A carrier's load comes down two posts near its middle and must reach two suspension pivots further out, across a 6 mm steel base plate. Design the stiffener for that plate.

Datum: the robot's middle, on the plate's top; x right, y forward, mm. The posts are 60 in diameter at (±104, −60). The pivot blocks cover x from 258 to 308 each side, and begin at y = −107. Each pushes up with 3.1 kN, and up to double that over a step.

Two upright webs, 141 to 147 from the middle, cross your path and can be notched. A swinging arm passes over at x from 237 to 249, as low as 34. A motor at the middle comes down to 61. The plate ends at ±329. The side covers are at ±342, and a lip at their foot, level with the plate's top, reaches in to ±332. Indoor use, painted frame, 150 a year.

Posts and pivot blocks leave a lane 17 mm wide, so the stiffener is one upright plate on edge, 6 mm thick, with 6 mm to the posts and 5 to the blocks. It runs through both webs without a joint, 644 long, and so reaches past both blocks.

Its height follows what hangs above. It is 55 in the middle, 6 under the motor's lowest point, and slopes between x = 160 and 225 to 30, which leaves 4 under the arm.

Two places bend most. Where the low end begins, the moment is 3.1 kN × 58 mm = 180 Nm. Rib and a 100 mm strip of base plate together have a section modulus of about 2,080 mm³, which gives 86 MPa, and 173 over a step. Between the posts the moment is 3.1 kN × 179 mm = 555 Nm on about 6,000 mm³, which gives 92 MPa, and 185 over a step. S235 holds both.

It is laser-cut from the same plate as the frame and needs no bend. The webs' notches place it fore and aft for welding; sideways it can slide in them, so the welding fixture must centre it.

The model, in OpenSCAD:

```openscad
// Pivot rib. Across the whole frame, through both webs: it leads the two posts' load out to the suspension pivots.
//
// Here x runs across the robot from its middle, y is the height above the base plate, and z the thickness.
// In the robot z points forward, and z = 0 lies at y = -102.

$fn = 96;

PLATE = 6;
BRIDGE_OUT = 322;
PIVOT_RIB_H = 55;
PIVOT_RIB_END = 30;
PIVOT_RIB_SLOPE = [160, 225];

half = [
    [BRIDGE_OUT, 0],
    [BRIDGE_OUT, PIVOT_RIB_END],
    [PIVOT_RIB_SLOPE[1], PIVOT_RIB_END],
    [PIVOT_RIB_SLOPE[0], PIVOT_RIB_H]
];

module rib() {
    linear_extrude(height = PLATE)
        polygon(concat(half, [for (i = [len(half) - 1 : -1 : 0]) [-half[i][0], half[i][1]]]));
}

rib();
```
